Two AAA cells (IEC R03, up to 10.5 × 44.5 mm) side by side, their contacts and the toy's only switch go in this case, 100,000 a year. Contacts and one spring add 4.6 mm to a cell's length. It lies on a bridge between guide walls 26.4 mm apart. From the bridge's screw, a 2.2 mm one in the centre line, two hooks of a crossbar lie 52 mm down the slope; they stand 26.3 mm apart, have 29 mm between their arms and start 1.6 mm above the level on which the case lies. The case slides in under them before the screw is driven. The switch has a 0.5 mm plate with two 2.1 mm holes 15 mm apart, and its pins reach 7.6 mm below the plate. Two leads of 1.1 mm leave at the lower end and may be tugged. A flat cover, opened only with a screwdriver, closes the top. Leads are soldered with all contacts in place.

Soldering last settles the floor: windows under the contacts' tabs and the switch's pins let the iron in from below. ABS suits the moulding and the heat staking of two 2 mm studs over the switch's plate.

The case is 26 mm wide and 13.3 mm high, with a 1.2 mm ridge on its upper end wall. Its bays are 11 mm wide, with three low cradle ribs that centre the cells and a partition that walls off the switch. Beads keep the contact plates upright.

Rails 1.3 mm wide on both sides slide under the hooks, so a single screw at the upper flange holds the case. Each flange has three holes; only one of the six is used.

The cover tucks two tongues into slots at the upper end and is screwed to a boss at the lower one. Each lead is pinched in a slotted rib before it leaves, so a tug doesn't reach the solder. The tongue slots and lead holes each need a slide, one at each end.

The part in CadQuery (millimetres):

```python
"""Battery case. The origin is on its underside, at the middle hole of the lower flange; x runs up the slope, and the bridge's screw is at x = 71."""

import math

import cadquery as cq

WALL = 1.5
RIB = 1.2
DRAFT = 1
RIB_DRAFT = 0.6
POST_D = 4.8
LEAD_D = 1.1
LEAD_SLOT = (1, 2.8)
SCREW_HEAD = 4.2
PILOT, SCREW_HOLE = 1.75, 2.5
CASE_HOLES, CASE_FLANGE, CASE_W, CASE_FLOOR = 71, 3.3, 26, 1.3
FLANGE_W, FLANGE_T, FLANGE_PAD, FLANGE_HOLE_Y = 22, 1.5, 2, 7.8
COVER_Z, COVER_T = 11.9, 1.4
CASE_H = COVER_Z + COVER_T
CELL_L = 44.3
CELL_Y, CELL_Z, BAY_W = 6.05, 6.5, 11
CASE_ROOM_W = 2 * CELL_Y + BAY_W
RAIL_X, RAIL_L, RAIL_W = 19, 5, 1.3  # side rails that slide under the hooks of the rear crossbar
CONTACT_T = 0.3
PIP_H = 0.4
TAB_W = 2
TAB_L = 2.6
LEAD_EXIT_Y, LEAD_EXIT_Z = 4.2, 3.6
SPRING_L = 3.6
BAY_END = CASE_HOLES - CASE_FLANGE - WALL
BAY_START = BAY_END - 2 * CONTACT_T - PIP_H - CELL_L - SPRING_L
COVER_SCREW_X, COVER_LOBE_D, COVER_TONGUE_Y, COVER_TONGUE_W = 6.6, 5.8, 6, 5
CRADLE_X, CRADLE_TOP, CRADLE_GAP = (23, 42, 61), 2.6, 7.2  # ribs that centre the cells
SWITCH_X = 12.6
SWITCH_Z = 10.4
SWITCH_HOLES = 15
SWITCH_PITCH = 3
SWITCH_PLATE = (5.8, 19.5, 0.5)
SWITCH_BODY = (5.6, 10.6, 5)
STUD_D = 2
BASE = (True, True, False)


def rib(points, length, width, root, tip, angle=RIB_DRAFT):
    """Drafted ribs or pockets, with these sizes at the height root; they narrow toward the height tip."""
    return (
        cq.Workplane("XY", origin=(0, 0, root))
        .pushPoints(points)
        .rect(length, width)
        .extrude(tip - root, taper=angle)
    )


def boss(points, d, root, tip, angle=RIB_DRAFT):
    """Drafted bosses or cored holes, d across at their root."""
    return (
        cq.Workplane("XY", origin=(0, 0, root))
        .pushPoints(points)
        .circle(d / 2)
        .extrude(tip - root, taper=angle)
    )


def window(points, length, width, top):
    """Drafted windows from the underside up to top, with these sizes at the underside; they widen upward."""
    growth = 2 * top * math.tan(math.radians(RIB_DRAFT))
    return rib(points, length + growth, width + growth, top, 0)


def tongue_slots():
    """Through the closed end of the case, from outside."""
    return (
        cq.Workplane("XY", origin=(0, 0, COVER_Z - 0.05))
        .pushPoints([(BAY_END + WALL / 2, side * COVER_TONGUE_Y) for side in (-1, 1)])
        .box(WALL + 0.6, COVER_TONGUE_W + 0.4, COVER_T, centered=BASE)
    )


def lead_holes():
    """Through the switch end of the case, from outside."""
    return (
        cq.Workplane("YZ", origin=(CASE_FLANGE + WALL / 2, 0, 0))
        .pushPoints([(side * LEAD_EXIT_Y, LEAD_EXIT_Z) for side in (-1, 1)])
        .circle(LEAD_D / 2 + 0.25)
        .extrude((WALL + 0.4) / 2, both=True)
    )


staked = True  # as assembled; False gives the moulding, with plain studs that pass the switch's plate

length = CASE_HOLES - 2 * CASE_FLANGE
case = rib([(CASE_HOLES / 2, 0)], length, CASE_W, 0, CASE_H)
case = case.union(rib([(BAY_END + WALL / 2, 0)], WALL - 0.3, CASE_W - 1, CASE_H, CASE_H + RIB))
flange = (
    cq.Workplane("XY", origin=(CASE_HOLES / 2, 0, 0))
    .box(CASE_HOLES + 2 * CASE_FLANGE, FLANGE_W, FLANGE_T, centered=BASE)
    .edges("|Z")
    .fillet(2.5)
)
rails = (
    cq.Workplane("XY", origin=(RAIL_X, 0, 0))
    .box(RAIL_L, CASE_W + 2 * RAIL_W, FLANGE_T, centered=BASE)
    .edges("|Z")
    .fillet(0.6)
)
case = case.union(flange).union(rails)
case = case.union(boss([(0, 0), (CASE_HOLES, 0)], SCREW_HEAD + 1, FLANGE_T, FLANGE_PAD))
case = case.cut(
    cq.Workplane("XY")
    .pushPoints([(x, y) for x in (0, CASE_HOLES) for y in (-FLANGE_HOLE_Y, 0, FLANGE_HOLE_Y)])
    .circle(SCREW_HOLE / 2)
    .extrude(FLANGE_PAD)
)
case = case.cut(
    rib(
        [((CASE_FLANGE + WALL + BAY_END) / 2, 0)],
        BAY_END - CASE_FLANGE - WALL + 0.2,
        CASE_ROOM_W + 0.2,
        CASE_H + RIB,
        CASE_FLOOR,
    )
)

# partition; it and the screw boss carry the cover
case = case.union(rib([(BAY_START - RIB / 2, 0)], RIB, CASE_ROOM_W + 1, CASE_FLOOR, COVER_Z))

# windows in the floor: the contacts' tabs and the switch's pins are soldered from below, with all parts in place
case = case.cut(
    window([(BAY_START - 1.1, side * CELL_Y) for side in (-1, 1)], TAB_L + 1, TAB_W + 1.2, COVER_Z)
)
case = case.cut(
    window([(SWITCH_X + 0.1, SWITCH_PITCH / 2 + 0.2)], SWITCH_BODY[0], 2 * SWITCH_PITCH + 1, CASE_FLOOR)
)
case = case.union(
    rib(
        [((BAY_START - 0.6 + BAY_END - 1) / 2, 0)],
        BAY_END - 1 - BAY_START + 0.6,
        2 * CELL_Y - BAY_W + 0.1,
        CASE_FLOOR,
        CELL_Z + 2.5,
    )
)
case = case.union(rib([(x, 0) for x in CRADLE_X], 1, CASE_ROOM_W + 1, CASE_FLOOR, CRADLE_TOP))
case = case.cut(
    rib([(x, side * CELL_Y) for x in CRADLE_X for side in (-1, 1)], 2, CRADLE_GAP, CRADLE_TOP, CASE_FLOOR)
)

# beads that keep the contact plates upright
beads = [
    (x, side * CASE_ROOM_W / 2)
    for x in (BAY_START + CONTACT_T + 0.55, BAY_END - CONTACT_T - 0.55)
    for side in (-1, 1)
]
case = case.union(rib(beads, 1, 1.3, CASE_FLOOR, COVER_Z))

case = case.union(boss([(COVER_SCREW_X, 0)], POST_D - 0.2, CASE_FLOOR, COVER_Z))
case = case.cut(boss([(COVER_SCREW_X, 0)], PILOT + 0.1, COVER_Z, CASE_FLOOR + 0.5))

# ribs whose slots grip the leads
case = case.union(
    rib(
        [(COVER_SCREW_X, side * (CASE_ROOM_W + POST_D - 0.4) / 4) for side in (-1, 1)],
        RIB,
        (CASE_ROOM_W - POST_D) / 2 + 1.2,
        CASE_FLOOR,
        LEAD_EXIT_Z + 1.5,
    )
)
case = case.cut(
    rib(
        [(COVER_SCREW_X, side * LEAD_EXIT_Y) for side in (-1, 1)],
        2 * RIB,
        LEAD_SLOT[0],
        LEAD_EXIT_Z + 1.5,
        LEAD_EXIT_Z - LEAD_D / 2 - 0.1,
        2 * DRAFT,
    )
)

# notch for the cover's lobe
case = case.cut(rib([(CASE_FLANGE + WALL / 2, 0)], 2 * WALL, COVER_LOBE_D + 0.2, CASE_H, COVER_Z))

# switch posts, their studs staked over the switch's plate
posts = [(SWITCH_X, side * SWITCH_HOLES / 2) for side in (-1, 1)]
head_d, head_h, head_z = 3, 0.6, SWITCH_Z + SWITCH_PLATE[2]
case = case.union(boss(posts, 3.4, CASE_FLOOR, SWITCH_Z))
case = case.union(
    cq.Workplane("XY", origin=(0, 0, SWITCH_Z))
    .pushPoints(posts)
    .circle(STUD_D / 2)
    .extrude(SWITCH_PLATE[2] + (0 if staked else head_h * (head_d / STUD_D) ** 2))
)
if staked:
    case = case.union(
        cq.Workplane("XY", origin=(0, 0, head_z)).pushPoints(posts).circle(head_d / 2).extrude(head_h)
    )

# slots for the cover's tongues, and holes for the leads
case = case.cut(tongue_slots()).cut(lead_holes())

result = case
```
